Right rear post, 1,860 mm high, for a switchgear cell with its back to a wall. x runs in from the cell's right side, y forward from its back, z from the floor.

- Three equipment rails: back faces at y 51.5, two M8 each at x 16, 80 apart, centred at z 450, 1,170 and 1,570. Tools reach them from the front only.
- Rear ties, z 0-100 and 1,780-1,860: flat ears at y 50, x 50-120.
- Gussets: bear on a face at x 120, y 10-36, z 135-235 and 1,645-1,745.
- Side members: 2 mm webs at x 2-4 run back to y 5, at z 5-115, 885-925, 1,425-1,465 and 1,785-1,855.
- Next cell: touches at x 0; M10 at y 25, z 200, 1,050 and 1,700.

The switch pulls this post forward with 188 N at z 1,570, pushes it back equally at z 1,170, and adds 300 N of weight. 600 a year, unheated room.

The rails can be bolted on from the front only, so the post is a channel, 120 wide and 50 deep, with its open side forward and a lip on each edge. It is turret punched and folded from 2 mm galvanised DX51D.

The 38 mm outer lip carries the rails. Its hexagonal holes, 11 across flats, keep M8 rivet nuts from turning, so no spanner is needed behind. Three more such holes are spare. The 32 mm inner lip takes the ties, and the inner wall the gussets.

Held at z 60 and 1,820, the post sees 188 x 400 / 1,760 x 1,110 = 47,000 N·mm at the middle rail. On about 7,200 mm³ that is 7 N/mm² from the pull, against a yield of 140, which leaves ample room for the weight.

Slits in the front outer bend admit the side members' webs, which lie flat on the outer wall. The rivet holes there are countersunk so that the next cell closes up.

The part in FreeCAD (millimetres):

```python
"""Right rear post.

Here x = 0 is the cell's right side and the post lies at negative x; y runs back from the front of the lips.
The brief's x is -x here, and its y is 50 - y; z is the same.
"""

import math

import FreeCAD as App
import Part
from FreeCAD import Vector

WIDTH = 1000
FRAME_H = 1860
DEPTH = 1000
HALF = WIDTH / 2
T = 2
BEND_R = 2
EAR = BEND_R + T + 1  # a flat ear or a relief keeps this far from the outside of a bend
RIVET_HOLE = 5
M10_HOLE = 11
SIDES = (-1, 1)
RIGHT = Vector(1, 0, 0)
BACK = Vector(0, 1, 0)
POST_D, LIP = 50, 32
HEADER_H = 80
HEADER_Z = FRAME_H - HEADER_H
MARGIN = 15  # rivet to edge
ROW_Z = (200, 1050, 1700)  # M10 bolts to the next cell
REAR_POST_W = 120
REAR_LIP = 38
TIE_H = 100
REAR_Y, REAR_X = DEPTH - POST_D, HALF - REAR_POST_W
TIE_RIVET_X, TIE_RIVET_Z = REAR_X + LIP / 2, (MARGIN, TIE_H - MARGIN, HEADER_Z + MARGIN, FRAME_H - MARGIN)
GUSSET_Y = DEPTH - 10
GUSSET_RIVETS, GUSSET_RIVET_Z = (55, 115), 16
GUSSET_RIVET_Y = GUSSET_Y - GUSSET_RIVET_Z
GUSSET_POST_Z = [z for a in GUSSET_RIVETS for z in (TIE_H + a, HEADER_Z - a)]
RAIL_Z = (450, 1170, 1570)
RAIL_BOLTS = 80
RAIL_BOLT_Z = [z + s * RAIL_BOLTS / 2 for z in RAIL_Z for s in SIDES]
RIVET_NUT_HOLE = 11
SPARE_Z = (815, 1295, 1375)  # spare holes for rivet nuts
BASE_H = 120
SIDE_RAIL_H = 50
SIDE_RAIL_Z = (880, 1420)
SIDE_MEMBERS = [(0, BASE_H), *[(z, SIDE_RAIL_H) for z in SIDE_RAIL_Z], (HEADER_Z, HEADER_H)]  # lower edge and height
SIDE_RIVET_PITCH = 18
SINK_D, SINK_ANGLE = 9.5, 120  # the side rivets lie flush, so that cells close up in a row
SINK_H = SINK_D / 2 / math.tan(math.radians(SINK_ANGLE / 2))  # to the cone's point


def block(xs, ys, zs):
    return Part.makeBox(xs[1] - xs[0], ys[1] - ys[0], zs[1] - zs[0], Vector(xs[0], ys[0], zs[0]))


def rounded_block(xs, ys, zs, r):
    """Block with its upright edges rounded."""
    box = block(xs, ys, zs)
    return box.makeFillet(r, [e for e in box.Edges if e.BoundBox.ZLength > zs[1] - zs[0] - 1])


def holes(d, axis, points):
    """Round holes through the one wall that each point lies on."""
    return [Part.makeCylinder(d / 2, 4 * T, Vector(*p) - axis * (2 * T), axis) for p in points]


def hex_hole(x, z):
    """Hole for a rivet nut through the front lip, with corners above and below."""
    r = RIVET_NUT_HOLE / 2 / math.cos(math.radians(30))
    angles = [math.radians(30 + 60 * i) for i in range(6)]
    points = [Vector(x + r * math.cos(a), 0, z + r * math.sin(a)) for a in angles]
    return Part.Face(Part.makePolygon(points + points[:1])).extrude(BACK * T)


def side_rivets(height):
    """Rivets at one end of a side member: across the post's side wall, and up from the member's lower edge."""
    rows = (MARGIN, height - MARGIN) if height > SIDE_RAIL_H else (height / 2,)
    return [((POST_D + s * SIDE_RIVET_PITCH) / 2, z) for s in SIDES for z in rows]


SIDE_RIVETS = [(y, low + z) for low, height in SIDE_MEMBERS for y, z in side_rivets(height)]


def side_joints(lip_y):
    """In a post's side wall: slits beside the lip for the side members, their countersunk holes, and the holes to the next cell."""
    cuts = [block((0, EAR), (lip_y - EAR, lip_y + EAR), (low, low + height)) for low, height in SIDE_MEMBERS]
    seats = [(0, y, z) for y, z in SIDE_RIVETS]
    cuts += holes(RIVET_HOLE, RIGHT, seats)
    cuts += [Part.makeCone(SINK_D / 2, 0, SINK_H, Vector(*p), RIGHT) for p in seats]
    cuts += holes(M10_HOLE, RIGHT, [(0, POST_D / 2, z) for z in ROW_Z])
    return cuts


def make_left_rear_post():
    post = rounded_block((0, REAR_POST_W), (0, POST_D), (0, FRAME_H), BEND_R + T)
    post = post.cut(rounded_block((T, REAR_POST_W - T), (T, POST_D - T), (-1, FRAME_H + 1), BEND_R))
    # opening between the lips
    post = post.cut(block((REAR_LIP, REAR_POST_W - LIP), (-1, T + 1), (-1, FRAME_H + 1)))
    cuts = [hex_hole(LIP / 2, z) for z in (*RAIL_BOLT_Z, *SPARE_Z)]
    cuts += holes(RIVET_HOLE, BACK, [(HALF - TIE_RIVET_X, 0, z) for z in TIE_RIVET_Z])
    cuts += holes(RIVET_HOLE, RIGHT, [(REAR_POST_W, GUSSET_RIVET_Y - REAR_Y, z) for z in GUSSET_POST_Z])
    cuts += side_joints(0)
    return post.cut(cuts)


result = make_left_rear_post().mirror(Vector(0, 0, 0), RIGHT)
Part.show(result)
```
